Hoses of 8 mm bore connect to three GL14 glass ports on a rotary evaporator's condenser, two for cooling water at up to 1 bar and one for a vacuum of 20 mbar with water, ethanol and acetone vapour, so 6,000 hose connectors are needed a year. From the port's end face, which has an 8.4 mm bore, an 8 × 2 mm O-ring lies on the glass and is to be squeezed to 1.6 mm, while a screw cap slipped on over the connector has a 12.3 mm recess with its floor at 4 mm, and a 9.6 mm hole that ends at 7 mm. The connector may stay on the glass in a 121 °C autoclave.

The cap must pass over the hose end and still clamp the connector, so everything outside the cap stays under its 9.6 mm hole. The barbs are 9.2 mm across. A 12 mm flange sits in the cap's recess and presses the O-ring on the glass. Water at 1 bar pushes on it with at most 0.1 × π × 6² = 11 N.

Polypropylene stands up to water, ethanol and acetone, and 121 °C is below its melting point. It is injection moulded in one piece.

The shank is 8 mm, the hose's own bore, and two barbs stretch the hose to 9.2 mm. Each rises gently from the hose's end and drops steeply toward the cap, so the hose goes on easily and resists being pulled off. About 30 mm stands clear of the cap for it.

The bore narrows from 5.2 mm at the flange to 4.6 mm at the tip, which lets the core pin draw out and leaves a shank wall of about 1.5 mm.

The part in CadQuery (millimetres):

```python
"""Barb. z runs outward along the port from the condenser's axis; the port's end face is at z = 57."""

import cadquery as cq

BARB = [(2.6, 58.6), (6, 58.6), (6, 60.9), (4, 61.05), (4, 81), (4.6, 81.1), (4, 86), (4, 89), (4.6, 89.1), (3.8, 93.8), (2.3, 94)]  # for 8 mm hose; its flange passes the cap's thread

result = cq.Workplane("XZ").polyline(BARB).close().revolve(360, (0, 0, 0), (0, 1, 0))
```
